A drone's two folding propeller blades swing between a hub below and this part above. Each blade turns on a steel sleeve, 26 mm to either side of the shaft; the sleeve's 10 mm shoulder meets this part's underside, and a spigot 6.96 mm across stands 2.8 mm above the shoulder. An M5 button-head bolt, 9.5 mm across its head, clamps down on each. Four M3 cap screws, with 5.5 mm heads, hold the hub to the motor at 8 mm each way from the shaft, and must come out with the propeller still in one piece. At full speed each blade pulls outwards with 1.8 kN, of which 0.78 kN reaches this part. Production is 1,800 a year.

The two blades pull in opposite directions, so this part is a tie between two pivots. A flat link does that: 3 mm 6061 plate, laser-cut to 78 x 26 mm with round ends.

The pivot holes are drilled and reamed to 7 mm after cutting, as a laser's edge is too rough for a fit with 0.04 mm of play. The plate is 0.2 mm thicker than the spigot is long. The bolt's head therefore presses on the plate and clamps it to the sleeve's shoulder.

Four 6 mm holes stand over the hub's screws. They pass the 5.5 mm heads, so the propeller comes off whole. They also make the weakest section: 26 - 12 = 14 mm wide, or 42 mm², which carries 780 N at 19 MPa. Bearing pressure at a spigot is 780 / (7 × 2.8) = 40 MPa. Both are low for 6061-T6.

The part in CadQuery (millimetres):

```python
"""Hub cap. The hub's screws pass through it, so that a propeller comes off whole."""

import cadquery as cq

PIVOT_X = 26
PIVOT_SPIGOT = 7
HUB_W = 26
HUB_CAP_T = 3
KEY_WAY = 6
HUB_SCREWS = [(x, y) for x in (-8, 8) for y in (-8, 8)]

PIVOTS = [(PIVOT_X, 0), (-PIVOT_X, 0)]

cap = (
    cq.Workplane("XY")
    .slot2D(2 * PIVOT_X + HUB_W, HUB_W)
    .extrude(HUB_CAP_T)
    .pushPoints(HUB_SCREWS)
    .circle(KEY_WAY / 2)
    .cutBlind(HUB_CAP_T)
    .pushPoints(PIVOTS)
    .circle(PIVOT_SPIGOT / 2)
    .cutBlind(HUB_CAP_T)
)

result = cap
```
